- This is the base of a welded steel bracket that holds up one corner of a stillage on a robot's load plate.
- Datum: the middle of the bracket's upright, with y pointing outward.
- The upright stands on the part: 95 mm wide, 8 mm thick, centred on y = 0. Two 8 mm gussets stand in front of it, centred at x = ±43.5, from y = 4 to 24.
- The load plate below is 20 mm aluminium and ends at y = 28. Four M8 x 30 countersunk screws come up through it at (±35, -21) and (±22, 17).
- Load: 6 kN downward at y = 53, if a stiff stillage with its weight off centre rests on two opposite corners.
- Indoors, with oil about.
- 800 a year.

The load hangs 25 mm beyond the load plate's edge, so the bracket wants to tip over that edge. The tipping moment is 6 kN x 25 mm = 150 N m. The two inner screws hold it at 49 mm from the edge, with 1.5 kN each, which is light work for M8.

The part is a plain plate of S235, laser-cut, since it is welded to steel. It is 108 mm wide, which leaves room for weld beside the 95 mm upright, and runs from y = -34 to the load plate's edge at 28.

The 10 mm thickness comes from the screws: 30 mm long, less 20 mm of load plate, leaves 10 mm of thread, all of it used, with nothing standing out on top. The holes are tapped in the foot itself, so nobody has to hold nuts between the gussets. Between upright and inner screws the plate sees about 29 MPa. It is tumbled to break its edges, and painted with the bracket.

The part in build123d (millimetres):

```python
"""Corner foot."""

from build123d import *

FOOT_T = 10
CORNER_FOOT, CORNER_FOOT_HOLES = (108, -34, 28), [(-35, -21), (35, -21), (-22, 17), (22, 17)]  # width, from, to
CUT = Mode.SUBTRACT


def through(points, d):
    """Holes along z, right through the piece that is being built."""
    with Locations(*points):
        Cylinder(d / 2, 1000, mode=CUT)


size = CORNER_FOOT
thickness = FOOT_T
radius = 3
holes = CORNER_FOOT_HOLES

width, start, end = size
with BuildPart() as plate:
    with BuildSketch():
        with Locations((0, (start + end) / 2)):
            RectangleRounded(width, end - start, radius)
    extrude(amount=thickness)
    if holes:
        through(holes, 8)

result = plate.part
```
